- Keeps eight tiny O-rings in their seats on top of a pipette's cylinder block, and guides the pistons into them.
- Datum: the middle of the block's top; y along the row.
- Pistons: 1 mm, at x = 0, 9 mm apart, inserted together from above. Seats: 1.96 mm wide, open upward.
- M3 threads in the block at (7.5, −18) and (−7.5, 18).
- Guide rods of 3.9 mm rise at (−7.5, −27) and (7.5, 27).
- Ejector rods at (−7.5, −18) and (7.5, 18) carry springs that stand on the block and clips of 7 mm.
- The surrounding shell is 24 x 74 inside.
- The piston carrier stops on it with up to 100 N.
- 150 a year.

Pistons slide through this plate, so I mill it from acetal, which won't scratch them. It is 23 x 73 mm, 1 mm less than the shell's inside each way, and 4 mm thick, enough to sink two M3 countersunk heads. The carrier can then land on a flat top, where 100 N is spread thin.

Each piston hole is 1.1 mm, so it covers the seat and the ring cannot climb out. Threading eight 1 mm pistons at once is the hard part of assembly. Each hole therefore opens upward in a 90° cone, 5.5 mm across and 2.2 mm deep, which catches a piston well off its line. Below it, 1.8 mm of straight hole centres the piston before it meets the rubber.

Notches 8 mm wide, open to the long edges, let springs and 7 mm clips pass. The guide rods have 4.5 mm holes, so they locate in the block and not here.

The model, in CadQuery:

```python
"""Small seal plate. Keeps the O-rings in their seats, and leads the pistons into them."""

import math
import cadquery as cq

CLEAR = {3: 3.4, 4: 4.5}

WELL = 9
SLIDING = (23, 73)
RODS, PLATE_SCREWS = [(-7.5, -18), (7.5, 18)], [(7.5, -18), (-7.5, 18)]
GUIDES = [(-7.5, -27), (7.5, 27)]
PISTON_PLATE = 4
PISTON, SPIGOT = 1, 4.5

hole = PISTON + 0.1

plate = (
    cq.Workplane("XY")
    .box(*SLIDING, PISTON_PLATE, centered=(True, True, False))
    .edges("|Z")
    .fillet(1)
)

rod_notches = (
    cq.Workplane("XY")
    .pushPoints([(x + math.copysign(4, x), y) for x, y in RODS])
    .slot2D(16, 8)
    .extrude(PISTON_PLATE)
)

result = (
    plate.cut(rod_notches)
    .faces(">Z")
    .workplane(origin=(0, 0, PISTON_PLATE))
    .pushPoints(GUIDES)
    .hole(CLEAR[4])
    .pushPoints(PLATE_SCREWS)
    .cskHole(CLEAR[3], 2 * 1.12 * 3, 90)
    .rarray(WELL, WELL, 1, 8)
    .cskHole(hole, SPIGOT + 1, 90)
)
```
